- Guides one carbon brush of a 500 W, 230 V drill motor and insulates it from the housing.
- Datum: the commutator's axis. The commutator is 20 mm in diameter and turns at up to 29,000 rpm, both ways.
- The carbon is 8 mm along the shaft, 5 mm across and 10 mm long when new. Behind it come a spring, 7 mm long as fitted, and a brass terminal 0.6 mm thick.
- The terminal's tag, 2.8 mm wide, leaves sideways along the shaft.
- Carbon, spring and terminal go in from behind. A separate cap, 1.4 mm thick, is then slid on from the side and must hold against the spring.
- The housing's wall is 29.1 mm from the axis.
- The carbon runs hot and sparks.
- Two per drill, 400,000 a year.

Heat and sparks choose the material: bakelite, which doesn't soften, moulded with a core that forms the guide.

Carbon, spring and terminal stack up to 27.6 mm from the axis, and the cap brings that to 29, just inside the wall. The guide starts 12 mm from the axis, 2 mm clear of the commutator. A new carbon is therefore held over 8 of its 10 mm.

At that end the guide measures 8.2 × 5.2 mm, 0.1 mm wider than the carbon on each side. It opens slightly toward the back so that the core can leave. The body round it is 12 × 9 mm, with walls of about 1.8 mm.

At the back a flange, 12 × 12 mm and 2.5 mm thick, stands 1.5 mm proud on the two long sides. The cap can slide over these edges and pull against them. A notch 3 mm wide and 0.7 mm deep lets the tag out under the cap.

CAD program (FreeCAD, mm):

```python
"""Brush holder. Its flange lies on z = 0, and it points along z at the commutator."""

import math
import FreeCAD as App
import Part
from FreeCAD import Vector

COMMUTATOR_D = 20
CARBON = (8, 5, 10)
BRUSH_SPRING = 7
TERMINAL_T = 0.6
HOLDER = (12, 9)
HOLDER_FLANGE = (12, 12, 2.5)
HOLDER_R = 12
HOLDER_END = COMMUTATOR_D / 2 + CARBON[2] + BRUSH_SPRING + TERMINAL_T


def tan(degrees):
    return math.tan(math.radians(degrees))


def tapered_block(x, y, height, taper):
    """A block centred on the z axis, x by y at z = 0, its sides leaning in by taper degrees."""
    inset = height * tan(taper)
    x1, y1 = x / 2, y / 2
    x2, y2 = x1 - inset, y1 - inset
    # a wedge narrows along y, so it is stood up along z
    wedge = Part.makeWedge(-x1, 0, -y1, -y2, -x2, x1, height, y1, y2, x2)
    return wedge.rotated(Vector(0, 0, 0), Vector(1, 0, 0), 90)


long = HOLDER_END - HOLDER_R
holder = Part.makeBox(*HOLDER_FLANGE, Vector(-HOLDER_FLANGE[0] / 2, -HOLDER_FLANGE[1] / 2, 0))
body = tapered_block(*HOLDER, long - HOLDER_FLANGE[2], 0.6)
body = body.translated(Vector(0, 0, HOLDER_FLANGE[2]))

# the carbon's channel is 0.1 clear all round at the commutator end and widens towards the flange
widening = 2 * tan(0.55) * long
channel = tapered_block(CARBON[0] + 0.2 + widening, CARBON[1] + 0.2 + widening, long, 0.55)

tag = Part.makeBox(
    5, 3, TERMINAL_T + 0.1, Vector(HOLDER[0] / 2 - 5 / 2, -3 / 2, 0)
)  # for the terminal's tag

result = holder.fuse(body).cut(channel).cut(tag).removeSplitter()
Part.show(result)
```
